Holds one battery down in a walking robot, also when the machine is tipped right over.

Heights are from the top of the body's rim; lengths are fore and aft from the battery's middle.
- Battery: 3.5 kg, 100 mm long, its top at 15 mm. Its foot sits in a recess 2 mm deep.
- A rubber cushion, 20 by 80 by 3 mm, is glued under this piece and must press on the battery without play.
- Fixing: one M4 thread at 96 mm forward and one at 64 mm aft, under the rim.
- A tube crosses 42 mm above each thread.
- The battery is lifted out upwards once this piece is off.
- Two a year.

The battery stands proud of the rim, so the strap has to step up over it. I bend a strip of 5052 sheet, 20 mm wide and 1.5 mm thick, four times into a shallow hat. Its underside is 17.5 mm above the rim, 0.5 mm less than battery and cushion need, so the strap springs down on them.

The two steps clear the battery's ends by about 1 mm. The feet are unequal because the threads are: the front one reaches 105 mm from the middle and the rear one 73 mm, each 9 mm past the centre of its 4.5 mm hole.

Upside down, the battery hangs on the strap with 34 N. Taken as a beam on its two screws, the strip sees about 980 N mm on a modulus of 7.5 mm³, or 130 MPa. 5052-H32 yields at around 190 MPa. A 1.2 mm sheet would see about 200 MPa and stay bent. At 1.5 mm the strap still bows by up to 6 mm, so a tipped battery can leave its recess but stays under the strap.

The part in build123d (millimetres):

```python
"""Battery strap."""

from build123d import *

CLEAR = {3: 3.4, 4: 4.5, 5: 5.5, 6: 6.6}
PELVIS_Z = 806
FLOOR_T, WALL_H, RIM_T = 10, 80, 3
DECK_Z = PELVIS_Z + FLOOR_T
RIM_Z = DECK_Z + WALL_H
TOP_Z = RIM_Z + RIM_T
RIB_Y = (-96, 64)
BATTERY = (126, 100, 100)
BATTERY_SUNK = 2
STRAP_W, STRAP_T, STRAP_BEND, STRAP_END = 20, 1.5, 2, 9
CUSHION, CUSHION_SQUEEZE = (STRAP_W, 80, 3), 0.5


def bent_strip(points, thickness, radius):
    """The edge of a sheet whose middle runs through the points, bent at an inside radius."""
    with BuildSketch() as edge:
        with BuildLine():
            FilletPolyline(*points, radius=radius + thickness / 2)
        trace(line_width=thickness)
    return edge.sketch


STRAP_RISE = DECK_Z - BATTERY_SUNK + BATTERY[2] + CUSHION[2] - CUSHION_SQUEEZE - TOP_Z
STRAP_PATH = [(y, z + STRAP_T / 2) for y, z in [(RIB_Y[0] - STRAP_END, 0), (-BATTERY[1] / 2 - 2, 0), (-BATTERY[1] / 2 - 2, STRAP_RISE), (BATTERY[1] / 2 + 2, STRAP_RISE), (BATTERY[1] / 2 + 2, 0), (RIB_Y[1] + STRAP_END, 0)]]

with BuildPart() as strap:
    with BuildSketch(Plane.YZ):
        add(bent_strip(STRAP_PATH, STRAP_T, STRAP_BEND))
    extrude(amount=STRAP_W / 2, both=True)
    with Locations(*[(0, y) for y in RIB_Y]):
        Hole(CLEAR[4] / 2)

result = strap.part
```
